- Job: one of two uprights that tie a rodless air cylinder to the top arm of a hanging keg gripper. The whole tool hangs from the carriage on that cylinder.
- Datum: underside of the top arm, on its centre line.
- Top arm: flat steel, 50 wide and 12 thick. The plate is welded to its end face.
- Cylinder: end face 40 x 44, centred 40 above the datum, with four M5 threads on a 27 mm square.
- Carriage: the block on it reaches 96 above the datum. It must never run off the end, even if the cylinder's own cap fails.
- Load: up to 480 N upward, and about 15 N m of bending as the arm flexes (estimate).
- Wet hall, hosed daily.
- 40 a year.

The plate must pass a pull and some bending from cylinder to arm, and stand in the carriage's way. A flat laser-cut piece of S235 does both and welds readily.

It is 50 wide, like the arm, so the weld can run all round. It is 96 high, level with the top of the carriage block, which therefore can't pass. The upper corners are rounded to 12.

Thickness is 5. The weakest section runs across the two lower screw holes, where 39 mm of width remain: 15 N m over 0.16 cm³ is about 92 MPa, well under the 235 MPa yield. The direct pull adds only a few MPa.

Four 5.5 holes, on the cylinder's 27 mm square, leave the M5 screws some play for weld distortion. The edges are tumbled before welding and powder coating.

The model, in CadQuery:

```python
"""End plate. Carries the rodless cylinder and keeps its carriage captive.

Drawn lying flat: y runs up from the datum, z outward from the arm's end face.
MAST_TOP is the datum's height in the whole tool, and SLIDE_Z the cylinder's.
"""

import cadquery as cq

MAST_TOP = 1400
TOP_ARM_WIDTH = 50
TOP_ARM_T = 12
END_PLATE_T, END_PLATE_HEIGHT = 5, 96
SLIDE_HEIGHT = 44
SLIDE_SCREW = 13.5
SLIDE_GAP = 6  # under the cylinder: room for the fillet welds inside the end plates
SLIDE_Z = MAST_TOP + TOP_ARM_T + SLIDE_GAP + SLIDE_HEIGHT / 2
M5_CLEAR = 5.5

result = (
    cq.Workplane("XY")
    .box(TOP_ARM_WIDTH, END_PLATE_HEIGHT, END_PLATE_T, centered=(True, False, False))
    .edges("|Z and >Y")
    .fillet(12)
    .faces(">Z")
    .workplane(origin=(0, SLIDE_Z - MAST_TOP, 0))
    .rarray(2 * SLIDE_SCREW, 2 * SLIDE_SCREW, 2, 2)
    .hole(M5_CLEAR)
)
```
